Wheel rim for a light indoor robot, 5,000 a year. Datum: the tyre's middle plane on the wheel axis, outward positive.

- Rubber tyre, 65 mm outside, glued on. Its beads have a 49.8 mm bore and stand 23.6 mm apart over their outer faces. Its outer lips begin at 53.2 mm diameter, outside the beads.
- A foam ring with a 50 mm bore lies between the beads.
- Drive hexagon 12 mm across flats, ending at +1 mm and reaching back to −5 mm. Behind it is a round neck of 11.8 mm.
- An M4 × 8 screw with a 9 mm washer, 0.8 mm thick, clamps the rim to the hexagon's end. The thread there is 6 mm deep.
- A fixed bracket stands at −15.5 mm.
- Loads: 15 N at the tyre in any direction, 0.44 N m of torque.
- Colleges swap wheels often, by hand.

Spokes, tyre seat and hexagon socket come from one tool, so the rim is moulded in ABS. The tyre's seat is a groove between flanges, which a plain two-part mould would trap; two slides form it.

The seat is 50 mm across, a slight stretch for the beads. Flanges of 53 mm and 1.4 mm thick hold them from both sides and stay inside the tyre's lips. The whole is 26.4 mm wide and clears the bracket by 2.3 mm.

The socket is 12.2 mm across flats and 5 mm deep, with a 0.5 mm lead-in for quick wheel changes. Its floor is 2 mm thick, so the screw enters the hexagon by 5.2 mm and does not bottom. A 10.4 mm face carries the washer.

Ten dished spokes widen from about 2.5 mm at the hub's face to 3.8 mm at the rim. Their sides have draft.

The model, in CadQuery:

```python
"""Rim."""

from math import cos, hypot, radians, tan
import cadquery as cq

DRAFT = 1
RIM_D, RIM_SEAT_D, RIM_BORE, RIM_W, RIM_FLANGE = 53, 50, 46, 26.4, 1.4
SPOKES = 10
SPOKE_W_RIM = 3.8
SPOKE_W_HUB = 2
HUB_FACE, HUB_FACE_D = 3, 10.4
HUB_D, HUB_FLOOR, HUB_END, HEX_AF, HEX_PLAY, HEX_LEAD_IN = 17, 1, -4, 12, 0.2, 0.5  # for the 12 mm drive hexagon, a size common on model cars


def turned(points):
    """A solid of revolution about z, from (radius, z) points."""
    return cq.Workplane("XZ").polyline(points).close().revolve(360, (0, 0, 0), (0, 1, 0))


def spoke_outline(grow):
    """The corners of a spoke seen along z, with every side moved out by grow."""
    slope = (SPOKE_W_RIM - SPOKE_W_HUB) / 2 / (RIM_SEAT_D / 2 - 4)
    side = grow * hypot(1, slope)
    inner, outer = 4 - grow, RIM_SEAT_D / 2 + grow
    w_inner = SPOKE_W_HUB / 2 - slope * grow + side
    w_outer = SPOKE_W_RIM / 2 + slope * grow + side
    return [(inner, -w_inner), (outer, -w_outer), (outer, w_outer), (inner, w_inner)]


def over_corners(across_flats):
    """The diameter over the corners of a hexagon."""
    return across_flats / cos(radians(30))


SPOKE_FRONT = [(HUB_FACE_D / 2, HUB_FACE), (12.5, 9.8), (RIM_BORE / 2 + 0.5, RIM_W / 2 - 0.3)]
SPOKE_BACK = [(HUB_D / 2 - 1, 0.5), (14, 5.3), (RIM_BORE / 2 + 0.5, 8)]

face, seat, lean = RIM_W / 2, RIM_W / 2 - RIM_FLANGE, tan(radians(DRAFT))
ledge = SPOKE_BACK[-1][1]

dish = (
    cq.Workplane("XZ")
    .moveTo(*SPOKE_FRONT[0])
    .threePointArc(SPOKE_FRONT[1], SPOKE_FRONT[2])
    .lineTo(*SPOKE_BACK[2])
    .threePointArc(SPOKE_BACK[1], SPOKE_BACK[0])
    .lineTo(HUB_FACE_D / 2, SPOKE_BACK[0][1])
    .close()
    .revolve(360, (0, 0, 0), (0, 1, 0))
)
wedge = (
    cq.Workplane("XY", origin=(0, 0, face))
    .polyline(spoke_outline(0)).close()
    .workplane(offset=-face)
    .polyline(spoke_outline(face * lean)).close()
    .loft(ruled=True)
)
spoke = dish.intersect(wedge)
spokes = cq.Workplane("XY").polarArray(0, 0, 360, SPOKES).eachpoint(lambda loc: spoke.val().moved(loc))

rim = turned([(RIM_BORE / 2 + 0.3, face), (RIM_D / 2, face), (RIM_D / 2, seat), (RIM_SEAT_D / 2, seat), (RIM_SEAT_D / 2, -seat), (RIM_D / 2, -seat),
              (RIM_D / 2, -face), (RIM_BORE / 2 + 0.1, -face), (RIM_BORE / 2 - 0.3, ledge - 0.05)])
hub = turned([(0, HUB_FACE), (HUB_FACE_D / 2 + 1, HUB_FACE), (HUB_D / 2, HUB_FLOOR + 0.5), (HUB_D / 2 - lean * (HUB_FLOOR - HUB_END), HUB_END), (0, HUB_END)])
rim = rim.union(hub).union(spokes)

hexagon = (
    cq.Workplane("XY", origin=(0, 0, HUB_FLOOR))
    .polygon(6, over_corners(HEX_AF + HEX_PLAY))
    .workplane(offset=HUB_END - HUB_FLOOR)
    .polygon(6, over_corners(HEX_AF + HEX_PLAY + 2 * (HUB_FLOOR - HUB_END) * tan(radians(DRAFT / 2))))
    .loft(ruled=True)
)
lead_in = (
    cq.Workplane("XY", origin=(0, 0, HUB_END))
    .polygon(6, over_corners(HEX_AF + HEX_PLAY + 2 * HEX_LEAD_IN))
    .extrude(HEX_LEAD_IN, taper=45)
)
bore = cq.Workplane("XY", origin=(0, 0, HUB_END)).circle(4.3 / 2).extrude(HUB_FACE - HUB_END)

result = rim.cut(hexagon).cut(lead_in).cut(bore)
```
